A leg extension machine lifts its weights by winding a 5 mm jacketed cable onto a cam that turns 130 degrees. We need the cam's middle layer, which the cable lies on, between two steel side plates that will follow its outline. From the shaft's axis, with the cam at rest, x points rearward and y up. The shaft is 40 in diameter, and a 25 mm stop peg passes at (-75, -155). The cable ends in an eye 9 thick and 20 across on an M10 bolt at (-52, -31), with its 45 mm shank pointing down and 25 degrees forward. The cable leaves the cam's underside roughly level to the rear, at up to 830 N. Its lever should start near 215 mm, peak around 280 in mid-swing and fall again. Nothing may reach beyond 310 from the axis. Yearly need: 300.

The lever has to grow and then shrink, so the rim is an arc whose centre lies off the shaft. With a radius of 236 plus half the cable, the cable runs at 238.5 from a centre at (48, 15). At rest that offset takes about 23 mm off the lever, which leaves 216. As the cam turns, the same offset adds to it. From mid-swing on the cable lies on the rounded rear corner, and towards the end the lever drops.

The eye sets the thickness: 10 mm plate leaves it 0.5 mm on each side between the side plates. A rounded notch in the straight front edge, about 69 long and 11 deep, gives the eye and its shank room. The bolt lies on the line of that edge, while the middle of the cable has to run 2.5 mm in front of it. So the eye swings about 3 degrees further forward on its bolt, and the cable bends by as much over the notch's lower corner, which is to be filed round so that it does not cut the jacket.

The top is cut flat 40 above the axis, where no cable runs and the three layers can be welded together. The part is laser-cut from S235. Its holes have 0.4 mm of play, since the side plates are what is welded to shaft and peg.

The model, in CadQuery:

```python
"""Cam core."""

import math

import cadquery as cq

DEEP = 75
BUMPER = (36, 110, 25)
SHAFT = 40
CAM_CENTRE, CAM_R, CAM_TOP, CAM_FRONT, CAM_FRONT_LEAN, CAM_ROUNDS = (48, 15), 250, 54, 48, 25, (50, 60, 100)
CAM_CORE = 10
GROOVE = 14
PEG = 25
CAM_PEG = (-DEEP / 2 - BUMPER[2] - PEG / 2, -155)
CAM_EDGE = cq.Location((0, 0, 0), (0, 0, 1), -CAM_FRONT_LEAN) * cq.Location((-CAM_FRONT, 0, 0))  # the cam's straight front edge
ANCHOR = CAM_EDGE * cq.Location((GROOVE, -50, 0))


def cam_layer(inset, t):
    """The cam: an arc off the shaft's centre, so that the load rises as the knee opens and eases near the end."""
    x, y = CAM_CENTRE
    r = CAM_R - inset
    top = CAM_TOP - inset
    front = inset - CAM_FRONT
    sin, cos = math.sin(math.radians(CAM_FRONT_LEAN)), math.cos(math.radians(CAM_FRONT_LEAN))

    # the front edge meets the arc at its lower end
    d = front - (x * cos - y * sin)
    h = math.sqrt(r**2 - d**2)
    bottom = (x + d * cos - h * sin, y - d * sin - h * cos)
    top_left = ((front + top * sin) / cos, top)
    top_right = (x + math.sqrt(r**2 - (top - y) ** 2), top)

    layer = (
        cq.Workplane("XY")
        .moveTo(*top_left)
        .lineTo(*top_right)
        .threePointArc((x, y - r), bottom)
        .close()
        .extrude(t)
    )
    for corner, radius in zip((bottom, top_left, top_right), CAM_ROUNDS):
        layer = (
            layer.edges("|Z")
            .edges(cq.selectors.NearestToPointSelector((*corner, t / 2)))
            .fillet(radius - inset)
        )
    return (
        layer.faces(">Z")
        .workplane(origin=(0, 0, 0))
        .hole(SHAFT + 0.4)
        .pushPoints([CAM_PEG])
        .hole(PEG + 0.4)
    )


# room for the cable's eye
eye = cq.Workplane(cq.Plane(ANCHOR)).moveTo(-4, -17).slot2D(70, 30, 90).extrude(CAM_CORE)

result = cam_layer(GROOVE, CAM_CORE).cut(eye)
```
